- Side wall of the outer length of a box boom, under which a robot's carriage travels.
- Datum: the inner lower corner. The inner boom's side butts against the web there; a nose plate closes the boom at 2,440 mm.
- Flanges of 10 mm lie above and below, 445 mm apart and 540 mm wide. The webs' outer faces are 510 mm apart.
- Three 10 mm ribs start at 340, 1,040 and 1,740 mm. Each has two tabs a side, 110 mm high, centred 105 and 315 mm up and 5 mm long.
- Cable tray brackets bolt to one side with M8 screws at 1,018 and 2,338 mm, 27 and 58 mm up. The box is closed by then. Each bracket's flat foot reaches 24 mm inward and 40 mm outward from its screws, and from 10 to 75 mm up.
- Load: 500 kg up to 2,160 mm out, the boom's own 550 kg with its rails, and 1 kN·m of twist.
- 80 a year.

Strength isn't the question. Shear is about 1,050 × 9.81 = 10 kN, and even between the slots, where 221 mm of height is left in each web, that is 2 MPa. The web is there to close the box against twist and to stay flat while it is welded, so it gets the flanges' 10 mm of S235.

It is a plain laser-cut rectangle, 2,440 × 445 mm. The flanges overhang it by 15 mm on each side, which gives the long fillet welds a ledge.

Six slots, each 12 × 112 mm, take the ribs' tabs with 1 mm all round. The tabs fill half the thickness, and plug welds from outside fill the rest; nobody could weld inside the closed box.

For the same reason the bracket screws go into threads in the web. Both webs get the four M8 holes, though only one side uses them, so there is one piece to cut and stock. The inner bracket's foot covers the lowest 26 mm of a plug weld at the middle rib, so that weld is ground flush before the bracket goes on.

The part in CadQuery (millimetres):

```python
"""Boom web. x runs out from the column's middle and y up from the floor, so the inner lower corner lies at (1200, 2805)."""

import cadquery as cq


def grid(us, vs):
    return [(u, v) for u in us for v in vs]


TRAY_LENGTH = 1340
COLUMN_TOP = 2755
WALL = 10
BOOM_Z = COLUMN_TOP + 40
BOOM_TOP = 3260
BOOM_SEAM = 1200
BOOM_END = 3640
WEB_Z = (BOOM_Z + WALL, BOOM_TOP - WALL)
BOOM_RIB_X = (840, 1540, 2240, 2940)
RIB_TAB = 110
RIB_TAB_Z = (2910, 3120)
TRAY_X = 845
TRAY_Z = 2880
TRAY_BRACKET_X = (TRAY_X + 20, TRAY_X + TRAY_LENGTH, TRAY_X + 2 * TRAY_LENGTH - 20)
TRAY_FOOT, TRAY_BOLTS = 64, grid((40,), (17, 48))  # from the foot's free end, and down from the tray
TRAY_BRACKET_THICKNESS = 6
TRAY_BRACKET_RADIUS = 6
TRAY_FOOT_END = TRAY_FOOT + TRAY_BRACKET_RADIUS + TRAY_BRACKET_THICKNESS / 2
BRACKET_THREAD = 8  # threads at the major diameter

rib_slots = [(x + WALL / 2, z) for x, z in grid(BOOM_RIB_X[1:], RIB_TAB_Z)]
bracket_threads = [(x + TRAY_FOOT_END - u, TRAY_Z - v) for x in TRAY_BRACKET_X[1:] for u, v in TRAY_BOLTS]

result = (
    cq.Workplane("XY")
    .box(BOOM_END - BOOM_SEAM, WEB_Z[1] - WEB_Z[0], WALL, centered=False)
    .translate((BOOM_SEAM, WEB_Z[0], 0))
    .faces(">Z")
    .workplane(origin=(0, 0, WALL))
    .pushPoints(rib_slots)
    .rect(WALL + 2, RIB_TAB + 2)
    .cutThruAll()
    .faces(">Z")
    .workplane(origin=(0, 0, WALL))
    .pushPoints(bracket_threads)
    .hole(BRACKET_THREAD)
)
```
